A table saw's handwheel has a round recess in its face, where the end of the shaft and a driving pin would otherwise lie open to fingers and sawdust. This piece closes it. From the wheel's face, the recess is 24 mm deep, 91 mm across at the mouth and 90.2 mm at the floor. The floor is 3 mm thick and open behind. It has three slots, 120 degrees apart, each 12 mm wide and reaching from radius 41.5 to 45 mm. To tilt the blade the user pushes the whole wheel inward, often with a palm on its middle, say 100 N, and the 12 mm shaft then comes to within 4 mm of the wheel's face. The piece should go in by hand and stay in. We build 15,000 saws a year, each with one such wheel.

The shaft comes to 4 mm behind the face, so the cap is a hollow cup with a front only 2.3 mm thick, which leaves 1.7 mm. Its 2 mm skirt reaches down to the recess's floor and stands on it, so a palm's push goes into the wheel and not into the catches.

It is moulded in ABS, which is springy enough for snap hooks and gives a clean face. The skirt is 89.8 mm across at the floor, just under the recess, and tapers slightly toward the front for draft.

Three hooks, 10 mm wide, pass through the floor's slots. Their barbs reach radius 45.5 mm, 0.5 mm past the slots' outer edge, and catch behind the floor with 0.1 mm to spare. The barbs are sloped, and the thin skirt gives as they pass. The mould parts at the barbs' shoulders. The face carries a raised arc, 0.6 mm high.

The part in CadQuery (millimetres):

```python
"""Wheel cap."""

import math

import cadquery as cq

CLUTCH = 22

WEB_Z = -CLUTCH - 2
CAP_D = 89.8
CAP_RIB = 34
BARB_Z = WEB_Z - 3.1


def polar(r, a):
    return r * math.cos(math.radians(a)), r * math.sin(math.radians(a))


def arc_slot(r, a0, a1, w):
    a0, a1 = a0 - 90, a1 - 90
    mid = (a0 + a1) / 2
    start, end = polar(r, a0), polar(r, a1)
    # The round ends bulge along the arc's tangents
    t0, t1 = polar(w / 2, a0 - 90), polar(w / 2, a1 + 90)
    return (
        cq.Workplane("XY")
        .moveTo(*polar(r + w / 2, a0))
        .threePointArc(polar(r + w / 2, mid), polar(r + w / 2, a1))
        .threePointArc((end[0] + t1[0], end[1] + t1[1]), polar(r - w / 2, a1))
        .threePointArc(polar(r - w / 2, mid), polar(r - w / 2, a0))
        .threePointArc((start[0] + t0[0], start[1] + t0[1]), polar(r + w / 2, a0))
        .close()
    )


def cap_hook(d, inner, width, z):
    x = math.sqrt((d / 2) ** 2 - (width / 2) ** 2)
    return (
        cq.Workplane("XY", origin=(0, 0, z))
        .moveTo(inner, -width / 2)
        .lineTo(x, -width / 2)
        .threePointArc((d / 2, 0), (x, width / 2))
        .lineTo(inner, width / 2)
        .close()
    )


cap = cq.Workplane("XY", origin=(0, 0, WEB_Z)).circle(CAP_D / 2).extrude(-WEB_Z, taper=0.6)
cavity = (
    cq.Workplane("XY", origin=(0, 0, WEB_Z))
    .circle((CAP_D - 4) / 2)
    .extrude(-2.3 - WEB_Z, taper=1)
)
cap = cap.cut(cavity)

hook = cap_hook(CAP_D, 43.1, 10, WEB_Z).extrude(BARB_Z - WEB_Z)
barb = cap_hook(CAP_D + 1.2, 43.1, 10, BARB_Z).extrude(-3, taper=12)
hook = hook.union(barb)
for k in range(3):
    cap = cap.union(hook.rotate((0, 0, 0), (0, 0, 1), 120 * k))

cap = cap.union(arc_slot(CAP_RIB, 60, 130, 2.4).extrude(0.6, taper=10))

result = cap
```
